Each of these carries a row of four suction cups on a robot's gripper and leads the vacuum to them; three to a gripper make 900 a year. From the middle of its length, the G1/4 stems of four flow valves, each with a cup below it, screw in from below at ±65 and ±195 mm, a G1/4 hose fitting enters from above at 195 mm, and a flat plate above offers M6 threads at ±110 mm along and ±16 mm across, for screws put in from below. A cup pulls with up to 415 N, the passage must be airtight and easy to clean out, and the part's weight comes off the robot's payload.

The part is a beam and an air pipe at once. An extruded 6063-T6 profile gives both: a 50 × 34 mm bar with a round bore along its full length. Drilling 460 mm deep in 900 bars a year is avoided.

The bore is 11.8 mm, the tapping size for G1/4. Each sawn end is therefore tapped directly and closed with a plug, which comes out for cleaning. At 460 mm overall, the plugs stay about 16 mm clear of the end cups' ports.

The valve and hose threads are 12 mm deep, and their drilled holes run on into the bore. The screw holes pass 16 mm either side of the middle, with nearly 7 mm of wall to the bore.

An end cup pulls 85 mm beyond the screws, which asks only about 5 MPa.

CAD program (CadQuery, mm):

```python
"""Vacuum rail. An extrusion whose bore leads the vacuum to four cups."""

import cadquery as cq

G14 = 13.16  # pipe thread G1/4
PITCH = {3: 0.5, 4: 0.7, 5: 0.8, 6: 1, 8: 1.25, 10: 1.5, 12: 1.75, G14: 1.337, 16: 2, 20: 2.5}
TAP_DRILL = {3: 2.5, 4: 3.3, 5: 4.2, 6: 5, 8: 6.8, 10: 8.5, 12: 10.2, G14: 11.8, 16: 14, 20: 17.5}
CLEAR = {3: 3.4, 4: 4.5, 5: 5.5, 6: 6.6, 8: 9, 10: 11, 12: 13.5, 16: 17.5, 20: 22}


def corners(x, y):
    return [(x, y), (-x, y), (-x, -y), (x, -y)]


RAIL_L = 460
RAIL_W = 50
RAIL_H = 34
RAIL_R = 3
RAIL_BORE = TAP_DRILL[G14]
PORT_X = 195
CUP_X, RAIL_SPOTS = (-PORT_X, -PORT_X / 3, PORT_X / 3, PORT_X), corners(110, 16)


def tap(body, face, origin, spots, size, depth):
    """A blind thread is drilled three pitches deeper."""
    return (
        body.faces(face).workplane(origin=origin)
        .pushPoints(spots).hole(size, depth)
        .pushPoints(spots).hole(TAP_DRILL[size], depth + 3 * PITCH[size])
    )


rail = (
    cq.Workplane("XY")
    .box(RAIL_L, RAIL_W, RAIL_H)
    .edges("|X").fillet(RAIL_R)
    .faces(">X").workplane(origin=(0, 0, 0)).hole(RAIL_BORE)
    .faces("<Z").workplane(origin=(0, 0, 0)).pushPoints(RAIL_SPOTS).hole(CLEAR[6])
)
rail = tap(rail, ">Z", (0, 0, 0), [(PORT_X, 0)], G14, 12)
rail = tap(rail, "<Z", (0, 0, 0), [(x, 0) for x in CUP_X], G14, 12)

# The bore is already the tap drill of the end threads
for end in (">X", "<X"):
    rail = rail.faces(end).workplane(origin=(0, 0, 0)).hole(G14, 15)

result = rail
```
